A propeller motor turning at up to 25,500 rpm needs its shaft, 8,000 a year. Take heights from the lower face of the lower bearing. Two bearings with 2 mm bores and 3 mm inner rings fill 0 to 2.5 and 8.9 to 11.4. The rotor's cap has a 2.00 mm hole from 12.3 to 15.6 and must stay fixed on the shaft at that height. Above it the propeller adapter has a 2.05 mm pilot hole, 2.3 deep, to be centred by the shaft. Thrust pulls the rotor up with 4.4 N and has to be taken on the lower bearing's underside, where shims of 0.2 to 0.5 mm set the end play. Below the motor there is a clear hole 7 mm across and 5 deep. The motor is open to dust.

The shaft runs in small bearings in open air, so it wants a hard, true surface that resists rust. I choose 420 stainless, turned, hardened to 52 HRC and ground. It is 19 mm long, from -1.6 to 17.4.

The bearing length is 2 mm. From 12.3 up it grows to 2.02, a press fit over 3.3 mm of cap, and the last 1.8 mm enters the adapter's pilot. A collar, 3 mm across and 0.9 thick, sits between cap and upper bearing. It stops the pressing at the right height and touches only the bearing's inner ring.

Under the lower bearing a groove 0.45 wide and 1.5 in diameter takes an E-clip. Its upper edge lies at -0.3, where a 0.3 mm shim fits. Thrust on the grooved section is 4.4/1.77 = 2.5 MPa. Both ends have 0.2 mm chamfers so that they enter bearings and cap cleanly.

The model, in build123d:

```python
"""Shaft."""

from build123d import *

ON_BASE = (Align.CENTER, Align.CENTER, Align.MIN)
HANGING = (Align.CENTER, Align.CENTER, Align.MAX)
EDGE_BREAK = 0.2
TUBE_TOP = 11.4
INNER_RING_D = 3
COLLAR_T = 0.9  # the shaft is pressed into the cap up to its collar, which stands on the upper bearing's inner ring
SHIM_T = 0.3  # picked on assembly from 0.2 to 0.5, in steps of 0.05, for 0.02 to 0.07 of end play
CAP_ROOF_Z = TUBE_TOP + COLLAR_T
SHAFT_Z, SHAFT_L, SHAFT_D, SHAFT_SEAT_D = -1.6, 19, 2, 2.02  # ground h5 for the bearings
CLIP_GROOVE_D = 1.5
CLIP_GROOVE_W = 0.45


def bush(d, bore, length, edge=0):
    with BuildPart() as part:
        Cylinder(d / 2, length, align=ON_BASE)
        if edge:
            chamfer(part.edges().filter_by(GeomType.CIRCLE), edge)
        Hole(bore / 2)
    return part.part


with BuildPart() as shaft:
    with Locations((0, 0, SHAFT_Z)):
        Cylinder(SHAFT_D / 2, SHAFT_L, align=ON_BASE)
    with Locations((0, 0, CAP_ROOF_Z)):
        Cylinder(SHAFT_SEAT_D / 2, SHAFT_Z + SHAFT_L - CAP_ROOF_Z, align=ON_BASE)
        Cylinder(INNER_RING_D / 2, COLLAR_T, align=HANGING)
    ends = shaft.edges().filter_by(GeomType.CIRCLE).sort_by(Axis.Z)
    chamfer([ends[0], ends[-1]], EDGE_BREAK)
    with Locations((0, 0, -SHIM_T - CLIP_GROOVE_W)):
        add(bush(2 * SHAFT_D, CLIP_GROOVE_D, CLIP_GROOVE_W), mode=Mode.SUBTRACT)

result = shaft.part
```
